A swivel castor has to hang from a 30 mm stainless tube on a machine that is rolled about on site, and this is the lower half of the clamp that holds it. From the tube's axis, two M6 screws come down through the upper half, 23 mm to either side, and reach 10.5 mm below the axis; the castor has an M10 stem 15 mm long above its seat plate. It bears up to 170 N when only two castors touch the ground, works in wet sewers, and is needed 120 times a year.

I mill this from 6061, which is light and takes threads well enough for a castor that is seldom removed.

The height comes from a simple stack: 15 mm to the underside of the tube, 15 mm of castor stem and 3 mm so that the stem never touches the tube. That puts the castor's seat 33 mm below the tube's axis, with an M10 thread running up into the saddle.

The saddle has the tube's own 15 mm radius. The block stops 0.5 mm short of the tube's axis, so the two halves never meet and the screws' whole pull goes into gripping the tube.

Seen from below it is a slot shape, 64 x 30 mm. The round ends leave 6 mm of metal outside the M6 threads. These are 14 mm deep, and the screws use 10 mm of that.

The model, in CadQuery:

```python
"""Clamp base."""

import cadquery as cq

PITCH = {2.5: 0.45, 3: 0.5, 4: 0.7, 5: 0.8, 6: 1, 8: 1.25, 10: 1.5}
LEG_D = 30
CLAMP_L = 64
CLAMP_W = 30
CLAMP_DOWN = 33
CLAMP_GAP = 1
CLAMP_SCREW_X = 23
CLAMP_TAP = 14


def tap_drill(d, depth, pitch=None):
    """Diameter and depth of the drill under a blind thread."""
    pitch = pitch or PITCH[d]
    return round(d - pitch, 1), depth + 2 * pitch


screws = [(side * CLAMP_SCREW_X, 0) for side in (-1, 1)]
leg = cq.Workplane("XZ").circle(LEG_D / 2).extrude(CLAMP_L / 2, both=True)

result = (
    cq.Workplane("XY", origin=(0, 0, -CLAMP_DOWN))
    .slot2D(CLAMP_L, CLAMP_W)
    .extrude(CLAMP_DOWN - CLAMP_GAP / 2)
    .cut(leg)
    .copyWorkplane(cq.Workplane("XY", origin=(0, 0, -CLAMP_GAP / 2)))
    .pushPoints([(0, 0)])
    .hole(10)
    .pushPoints(screws)
    .hole(6, CLAMP_TAP)
    .pushPoints(screws)
    .hole(*tap_drill(6, CLAMP_TAP))
)
```
